This deep shell of a battery pack (172 × 40 × 21 mm, 30,000 a year, V-0) meets a shallow lid 4.5 mm above the pack's bottom. From centreline, mid-length and bottom (x, y, z), it holds three 39 g cells, 18.4 × 65, against 100 g: axes at z 10.5, two at x ±9.4 from y 17.4 to 82.4, one at x 9.4 from y −55.6 to 9.4; a board 35.2 wide lies beside that one at z 6.8 to 8.4, and a 2.2 mm screw at x 0, y −74.3 ties lid, board and shell. A 3.4 × 8 bolt at y −82.9, z 10.8 slides 2.8 mm across, its 3.4 × 6 nose passing 50 N to the left wall and its 7 × 4.8 button showing in front at x −12.7, while lid hooks catch the far wall at x ±9, z 13.5, and the bay guides a 12 × 3 key, 1.2 proud, on the right at y 8, z 10.5. Fourteen 2 mm wires leave on the left in one row, y −53.5 to −79.5 at z 3.8, with their strain relief behind the wall.

A cell with 0.2 mm of clearance above and below takes 18.8 of the 21 mm height, so the wall can only be 1.1 mm. Injection-moulded PC-ABS V0 gives that wall and all the seats in one piece.

- **Cells:** cross ribs are hollowed 0.2 mm clear of the cells, and ribs on edge stand 0.1 mm from their ends, so shock goes into the shell.
- **Board:** stepped posts seat and centre it. The screw boss is 4.4 mm across with a 1.9 mm pilot, cored almost to the outer face.
- **Bolt:** its port is open to the seam, so the bolt drops in from the lid's side. The 50 N pull bears on about 0.8 × 6 mm of the port's edge, some 12 MPa with the nose's overhang.
- **Mould:** walls have 1° of draft and ribs 0.5°. Slides form the key, the port and the windows in both ends. The grooves for the lid's ridges are only 0.2 mm deep, so they strip off the core.

Ribs are 1 mm thick with small root radii. Faint sinks may still show.

The model, in CadQuery:

```python
"""Case."""

from math import cos, pi, radians, sin, tan
import cadquery as cq

LENGTH, WIDTH, HEIGHT, SEAM, WALL = 172, 40, 21, 4.5, 1.1
DRAFT, RIB_DRAFT, RIB, PLAY = 1, 0.5, 1, 0.1
END, SIDE, FLOOR = LENGTH / 2, WIDTH / 2, HEIGHT - WALL
IN_END, IN_SIDE = END - WALL, SIDE - WALL
ROOT_END, ROOT_SIDE = IN_END + 0.4, IN_SIDE + 0.4  # ribs end inside the walls
CORNER, EDGE, REVEAL = 1, 0.5, 0.2
ROOT_R = WALL / 3
GRIP_Y, GRIP_SPAN, GRIP_R, GRIP_DEPTH = -81.3, 14, 4.4, 1
GATES_Y, DIMPLE_D, DIMPLE_DEPTH, GATE_D = (-46, -1.3, 43.4), 4, 0.2, 1.5
KEY_Y, KEY_Z, KEY_L, KEY_H, KEY_OUT = 8, 10.5, 12, 3, 1.2
NOTCH = (-82, -51.5)
TONGUE_H = 2
HOOK_X = 9
HOOK_W = 6
HOOK_Z = 13.5
HOOK_NOSE = 2
DETENT_Y, DETENT_L, DETENT_Z, DETENT = 10, 112, 5.5, 0.3
SCREW_Y = -74.3
PILOT_D = 1.9
BOSS_D = 4.4
BOSS_FLOOR = 0.9
LATCH_Z, TRAVEL, RUN = 10.8, 2.8, 0.2
WINDOW_X, WINDOW_H = (-17, -6.4), 6.4
BUTTON_L = 7
BUTTON_X = WINDOW_X[1] - TRAVEL - BUTTON_L / 2
NOSE_H = 6
BOLT_L = 16
BOLT_T = 3.4
BOLT_H = 8
BOLT_Y = -82.9
BOLT_X = -IN_SIDE + (LATCH_Z + BOLT_H / 2 - SEAM) * tan(radians(DRAFT))  # its shoulder, on the side wall
SOCKET_W = 3.2
SOCKET_H = 3.4
PRONG_BARB = 0.3
ROD_D = 2
LEDGES_X = (-14, -5)
SPRING_L = 11
SPRING_X = BOLT_X + BOLT_L
CELL_D = 18.4
CELL_L = 65
CAP_H = 1.2
CELL_X, CELL_Z, CELL_GAP, CELL_PLAY = 9.4, 10.5, 8, 0.2
PAIR_FAR = 82.4
PAIR_NEAR = PAIR_FAR - CELL_L
THIRD_FAR = PAIR_NEAR - CELL_GAP
THIRD_NEAR = THIRD_FAR - CELL_L
SADDLES_Y, THIRD_SADDLES_Y, SADDLE_Z, SADDLE_OPEN = (32, 70), (-41, -5), 14, (8, 16)
STOP_Z, FAR_STOP_Z, STOP_X, STOP_L, STOP_LEAD = 15.5, 17.2, 2, 6, 0.5
TAB_JOG = CELL_GAP / 2
PAPER_T = 0.3
BOARD_Z = 6.8
BOARD_T = 1.6
BOARD_SIDE = 17.6
BOARD_NEAR = -80.7
BOARD_LAP = 1
BOARD_PLAY = 0.15
BOARD_TOP, ARM_X, LINK_Y = BOARD_Z + BOARD_T, -0.3, THIRD_FAR + TAB_JOG
LEFT_POSTS_Y = (-72, -60, -30, 3)
RIGHT_POSTS_Y = (-72, -60, LINK_Y)


def between(x0, x1, y0, y1, z=SEAM):
    """A rectangle by its edges, at the height z."""
    return cq.Workplane("XY", origin=((x0 + x1) / 2, (y0 + y1) / 2, z)).rect(abs(x1 - x0), abs(y1 - y0))


def rounded(width, length, radius):
    """A rectangle with round corners, at the seam."""
    outline = cq.Sketch().rect(width, length).vertices().fillet(radius)
    return cq.Workplane("XY", origin=(0, 0, SEAM)).placeSketch(outline)


def across(middle):
    """The two faces of a rib."""
    return middle - RIB / 2, middle + RIB / 2


def ribs(root, tip, *outlines):
    """Drafted ribs between the heights root and tip; each outline is that of the tip."""
    height = root - tip
    spread = 2 * height * tan(radians(RIB_DRAFT))
    part = cq.Workplane("XY")
    for x0, x1, y0, y1 in outlines:
        part = part.union(
            between(x0, x1, y0, y1, tip)
            .workplane(offset=height)
            .rect(abs(x1 - x0) + spread, abs(y1 - y0) + spread)
            .loft()
        )
    return part


def grip(radius, under):
    """The finger groove's round-ended form, in the case's flat face; only what lies more than under below that face."""
    half, slant = GRIP_SPAN / 2, radius * cos(pi / 4)
    rise = radius * sin(pi / 4)
    form = (
        cq.Workplane("XY", origin=(0, GRIP_Y, HEIGHT - GRIP_DEPTH + GRIP_R))
        .moveTo(half + radius, 0)
        .threePointArc((half + slant, rise), (half, radius))
        .lineTo(-half, radius)
        .threePointArc((-half - slant, rise), (-half - radius, 0))
        .close()
        .revolve(360, (0, 0, 0), (1, 0, 0))
    )
    below = cq.Workplane("XY", origin=(0, GRIP_Y, HEIGHT - under)).rect(2 * WIDTH, WIDTH).extrude(-HEIGHT)
    return form.intersect(below)


def saddle(y, cells_x):
    """A cross rib, hollowed to the cells that lie in it."""
    part = ribs(FLOOR, SADDLE_Z, (ARM_X - BOARD_LAP / 2 if min(cells_x) > 0 else -ROOT_SIDE, ROOT_SIDE, *across(y)))
    for x in cells_x:
        cell = cq.Workplane("XZ", origin=(x, y, CELL_Z))
        part = part.cut(cell.rect(SADDLE_OPEN[0], HEIGHT).extrude(RIB, both=True))  # no feather edges
        part = part.cut(cell.rect(SADDLE_OPEN[1], CELL_D / 2).extrude(RIB, both=True))
        part = part.cut(cell.circle(CELL_D / 2 + CELL_PLAY).extrude(RIB, both=True))
    return part


def end_stops(x, y0, y1, tip=STOP_Z):
    """Two ribs on edge, with lead-ins, in the room from y0 to y1 beside the rim of the cell at x."""
    part = ribs(FLOOR, tip, *[(*across(x + side), y0 + PLAY, y1 - PLAY) for side in (-STOP_X, STOP_X)])
    return part.edges("<Z and |X").chamfer(STOP_LEAD)


def bolt_port(reach):
    """The opening for the bolt's nose, from inside the side wall to x = -reach; it is open to the seam."""
    half = (BOLT_T + PLAY) / 2 + RUN
    return between(-reach, 0.5 - IN_SIDE, BOLT_Y - half, BOLT_Y + half).extrude(
        LATCH_Z + NOSE_H / 2 + RUN - SEAM, taper=RIB_DRAFT
    )


def windows(reach):
    """The button's window, and the two for the lid's hooks, from inside the end walls to y = -reach and y = reach."""
    near = (
        cq.Workplane("XZ", origin=(sum(WINDOW_X) / 2, 0.3 - IN_END, LATCH_Z))
        .rect(WINDOW_X[1] - WINDOW_X[0], WINDOW_H)
        .extrude(reach - IN_END + 0.3)
    )
    far = (
        cq.Workplane("XZ", origin=(0, IN_END - 0.3, HOOK_Z + HOOK_NOSE / 2))
        .pushPoints([(-HOOK_X, 0), (HOOK_X, 0)])
        .rect(HOOK_W + 2 * RUN, HOOK_NOSE + 2 * RUN)
        .extrude(IN_END - 0.3 - reach)
    )
    return near, far


def detents(length):
    """A ridge along each of the lid's tongues keeps the seam shut; its groove in the case is shallow enough to strip off the core"""
    root, rise = IN_SIDE - 2 * PLAY, DETENT + PLAY
    return (
        cq.Workplane("XZ", origin=(0, DETENT_Y, 0))
        .polyline([(root, DETENT_Z - rise), (root + rise, DETENT_Z), (root + rise, DETENT_Z + RUN), (root, SEAM + TONGUE_H)])
        .close()
        .extrude(length / 2, both=True)
        .mirror("YZ", union=True)
    )


def bolt_channel():
    """Guide wall, ledges and spring seat, on the stretch of floor that is carried round the finger groove"""
    guide, seat, root = BOLT_Y + BOLT_T / 2 + RUN + PLAY, SPRING_X + SPRING_L, FLOOR + PLAY
    floor = (
        cq.Workplane("XY", origin=(0, GRIP_Y, FLOOR))
        .rect(2 * WIDTH, WIDTH)
        .extrude(WALL / 2)
        .union(grip(GRIP_R + WALL, WALL / 2))
    )
    walls = ribs(
        root, BOARD_TOP, (-ROOT_SIDE, seat + 2 * WALL, guide, guide + RIB), (seat, seat + RIB, -ROOT_END, guide + RIB / 2)
    ).union(ribs(root, LATCH_Z + BOLT_H / 2 + RUN, *[(*across(x), -ROOT_END, guide + RIB / 2) for x in LEDGES_X]))

    # only the roots of the ribs are rounded, not the creases of the floor itself
    creases = cq.Compound.makeCompound(floor.edges().vals())

    def at_root(edge):
        middle = edge.positionAt(0.5)
        return (
            FLOOR - GRIP_DEPTH - PLAY < middle.z < root
            and creases.distance(cq.Vertex.makeVertex(*middle.toTuple())) > 1e-3
        )

    channel = floor.union(walls).edges().filter(at_root).fillet(ROOT_R)
    channel = channel.intersect(between(-ROOT_SIDE, ROOT_SIDE, -ROOT_END, GRIP_Y + GRIP_R, 0).extrude(HEIGHT))
    # the seat is notched for the rod
    channel = channel.cut(
        cq.Workplane("XY", origin=(seat, BOLT_Y, SEAM))
        .rect(3 * WALL, ROD_D + 2 * RUN)
        .extrude(LATCH_Z + ROD_D / 2 + RUN - SEAM, taper=RIB_DRAFT)
    )
    # the button's barbs run in a gap of the guide wall
    return channel.cut(
        cq.Workplane("XY", origin=(BUTTON_X + TRAVEL / 2, guide + RIB / 2, SEAM))
        .rect(SOCKET_W + 2 * PRONG_BARB + TRAVEL + 1, 2 * RIB)
        .extrude(LATCH_Z + SOCKET_H / 2 + 2 * RUN - SEAM, taper=RIB_DRAFT)
    )


sunk, post = CAP_H - PAPER_T, BOARD_SIDE - BOARD_LAP
case = rounded(WIDTH, LENGTH, CORNER).extrude(HEIGHT - SEAM, taper=DRAFT).faces(">Z").edges().fillet(EDGE)
case = case.cut(rounded(2 * IN_SIDE, 2 * IN_END, CORNER - REVEAL).extrude(FLOOR - SEAM, taper=DRAFT))
# shadow line along the seam
case = case.cut(
    cq.Workplane("XY", origin=(0, 0, SEAM))
    .rect(WIDTH + 2, LENGTH + 2)
    .extrude(EDGE)
    .cut(rounded(WIDTH - 2 * REVEAL, LENGTH - 2 * REVEAL, CORNER - REVEAL).extrude(EDGE))
)
case = case.cut(between(-SIDE, WALL - IN_SIDE, *NOTCH).extrude(EDGE))  # over the harness it takes the whole rim
# three gate dimples, each round its pip; the mould feeds only the middle one
dimple = cq.Solid.makeCone(DIMPLE_D / 2 - DIMPLE_DEPTH * tan(radians(60)), DIMPLE_D / 2, DIMPLE_DEPTH)
for y in GATES_Y:
    case = case.cut(cq.Workplane(obj=dimple.moved(cq.Location(cq.Vector(0, y, HEIGHT - DIMPLE_DEPTH)))))
    case = case.union(cq.Workplane("XY", origin=(0, y, HEIGHT - DIMPLE_DEPTH)).circle(GATE_D / 2).extrude(DIMPLE_DEPTH))
# guide key
case = case.union(
    cq.Workplane("YZ", origin=(SIDE + KEY_OUT, KEY_Y, KEY_Z))
    .rect(KEY_L, KEY_H)
    .extrude(-KEY_OUT - WALL / 2)
    .edges(">X and |Z")
    .chamfer(EDGE)
)
# saddles, and stops at both ends of each cell; at a plus end the rim lies sunk behind the cap
for y in SADDLES_Y:
    case = case.union(saddle(y, (-CELL_X, CELL_X)))
for y in THIRD_SADDLES_Y:
    case = case.union(saddle(y, (CELL_X,)))
for stops in (
    end_stops(CELL_X, THIRD_NEAR - STOP_L, THIRD_NEAR),
    end_stops(CELL_X, THIRD_FAR - sunk, PAIR_NEAR),
    end_stops(-CELL_X, PAIR_NEAR - STOP_L, PAIR_NEAR + sunk),
    end_stops(CELL_X, PAIR_FAR - sunk, ROOT_END + PLAY, FAR_STOP_Z),
    end_stops(-CELL_X, PAIR_FAR, ROOT_END + PLAY, FAR_STOP_Z),
):
    case = case.union(stops)
# the wall between cell and board, and stepped posts that seat the board and centre it
case = case.union(ribs(FLOOR, BOARD_TOP, (*across(ARM_X - BOARD_LAP / 2), THIRD_NEAR, THIRD_FAR)))
case = case.union(
    ribs(
        FLOOR,
        BOARD_Z,
        *[(-ROOT_SIDE, -post, *across(y)) for y in LEFT_POSTS_Y],
        *[(post, ROOT_SIDE, *across(y)) for y in RIGHT_POSTS_Y],
    )
)
case = case.cut(
    between(-BOARD_SIDE - BOARD_PLAY, BOARD_SIDE + BOARD_PLAY, BOARD_NEAR, PAIR_NEAR, BOARD_Z).extrude(BOARD_T, taper=RIB_DRAFT)
)
# screw boss
boss_h = FLOOR - BOARD_TOP
case = case.union(
    cq.Workplane("XY", origin=(0, SCREW_Y, BOARD_TOP))
    .circle(BOSS_D / 2)
    .workplane(offset=boss_h)
    .circle(BOSS_D / 2 + boss_h * tan(radians(RIB_DRAFT)))
    .loft()
)
case = case.cut(
    cq.Workplane("XY", origin=(0, SCREW_Y, BOARD_TOP))
    .circle(PILOT_D / 2)
    .extrude(HEIGHT - BOSS_FLOOR - BOARD_TOP, taper=RIB_DRAFT)
)
# a radius wherever a wall, rib or boss meets the floor
case = case.faces("|Z").filter(lambda f: abs(f.Center().z - FLOOR) < PLAY).edges().fillet(ROOT_R)
# the inside corner is square where the bolt's shoulder seats
case = case.cut(
    between(-IN_SIDE, 2 * CORNER - IN_SIDE, -IN_END, 2 * CORNER - IN_END).extrude(
        LATCH_Z + BOLT_H / 2 + RUN - SEAM, taper=DRAFT
    )
)
# the bolt's channel, and the finger groove over it
case = case.union(bolt_channel())
case = case.cut(grip(GRIP_R, 0))
for opening in (bolt_port(SIDE + 1), *windows(END), detents(DETENT_L + 1)):
    case = case.cut(opening)

result = case
```
